Each arm of a racing quadcopter carries one motor out from the body. Datum: the motor's axis, with u pointing outward along the arm and v across it, in mm.

- Motor: 27.7 across, four M3 holes in a cross at 37° to u, one pair 16 apart and the other 19. Its shaft ends flush with the mounting face and must turn freely.
- Body: two M3 screws at (-89.5, ±7), with a deck below and posts above.
- Leg: M3 screw at (-19, 1).
- Light strips, 9 wide, above and below, centred on (-57.5, 1.7) and turned 2.5°. One cable tie, 2.5 x 1, binds both, close against their edges.
- Two sleeved light leads pass through at (-26.5, 7) and (-26.5, -1), 2.6 over the sleeve.
- Left arms mirror right ones; the motors don't.
- Loads at the motor: 7 N thrust either way, and a 30 N knock without permanent bend.
- 8,000 a year.

The knock settles the section. At the body screws the arm is 23 mm wide, less two 3.2 mm holes. In 3 mm plate that gives 16.6 x 9 / 6 = 24.9 mm³, and 30 N at 89.5 mm makes 108 MPa. Aluminium 7075-T6 yields at about 500 MPa, and full thrust lifts the motor only about 0.5 mm.

A flat plate can be turned over, so one laser-cut, black-anodised shape serves left and right. Turning it swaps the motor's 16 and 19 mm hole pairs. The four motor holes are therefore slots, 3.2 mm wide with 1.5 mm between end centres, which take either.

A 7 mm hole clears the shaft. Two slots, 18 x 2.2 mm and 10 mm apart, let the tie pass close beside the strips. Two 2.5 mm holes grip the leads' sleeves. The plate narrows to about 19 mm just short of the motor and widens again round it.

The part in CadQuery (millimetres):

```python
"""Arm."""

import math
import cadquery as cq

ARM_T = 3
M3_CLEAR = 3.2
CUT_R = 0.8
ROOT_U, POST_V = -89.5, 7  # the posts, along and across the arm from the motor's axis
LEG_AT = (-19, 1)
ARM_OUTLINE = [(-97, -11.5, 3), (-88, -11.5, 20), (-45, -7, 250), (-8, -9, CUT_R), (-12.5, -13.2, 0.5), (3.5, -16, 2.5), (17.6, -3.4, 2.5),
               (6.5, 13, 2.5), (-12, 14.7, 0.5), (-7.5, 9.3, CUT_R), (-42, 12.6, 250), (-80, 11.5, 100), (-97, 11.5, 3)]
MOTOR_TURN = -8  # the motor's leads point back along the arm's curve
MOTOR_HOLES = (16, 19)  # the usual cross of M3 holes on 22 mm motors
SHAFT_RELIEF = 7
TIE_T = 1
TIE_SLOT_L, TIE_SLOT_W, TIE_SLOT_X = 18, 2.2, 6
LIGHT_HOLES, LIGHT_HOLE_D = [(-26.5, 7), (-26.5, -1)], 2.5
STRIP_W = 9
STRIP_AT, STRIP_TURN = (-57.5, 1.7), 2.5


def blend(before, corner, after, radius):
    """Where an arc of that radius leaves the leg before a corner, its middle, and where it meets the next leg."""
    back, on = (before - corner).normalized(), (after - corner).normalized()
    half = back.getAngle(on) / 2
    run = radius / math.tan(half)
    return corner + back * run, corner + (back + on).normalized() * (radius / math.sin(half) - radius), corner + on * run


def outline(corners):
    """A closed wire through corners (x, y, radius)."""
    points = [cq.Vector(x, y, 0) for x, y, _ in corners]
    wire = cq.Workplane("XY")
    for k, point in enumerate(points):
        start, middle, end = blend(points[k - 1], point, points[(k + 1) % len(points)], corners[k][2])
        wire = wire.lineTo(start.x, start.y) if k else wire.moveTo(start.x, start.y)
        wire = wire.threePointArc((middle.x, middle.y), (end.x, end.y))
    return wire.close()


TIE_X = STRIP_W / 2 + TIE_T / 2

arm = (
    outline(ARM_OUTLINE)
    .extrude(ARM_T)
    .pushPoints([(ROOT_U, -POST_V), (ROOT_U, POST_V), LEG_AT])
    .circle(M3_CLEAR / 2)
    .cutBlind(ARM_T)
    .pushPoints(LIGHT_HOLES)
    .circle(LIGHT_HOLE_D / 2)
    .cutBlind(ARM_T)
    .pushPoints([(0, 0)])
    .circle(SHAFT_RELIEF / 2)
    .cutBlind(ARM_T)
    # slots take the motor either way round
    .polarArray(sum(MOTOR_HOLES) / 4, 45 + MOTOR_TURN, 360, 4)
    .slot2D((MOTOR_HOLES[1] - MOTOR_HOLES[0]) / 2 + M3_CLEAR, M3_CLEAR)
    .cutBlind(ARM_T)
    .transformed(offset=(*STRIP_AT, 0), rotate=(0, 0, STRIP_TURN))
    .pushPoints([(TIE_SLOT_X, -TIE_X), (TIE_SLOT_X, TIE_X)])
    .slot2D(TIE_SLOT_L, TIE_SLOT_W)
    .cutBlind(ARM_T)
)

result = arm
```
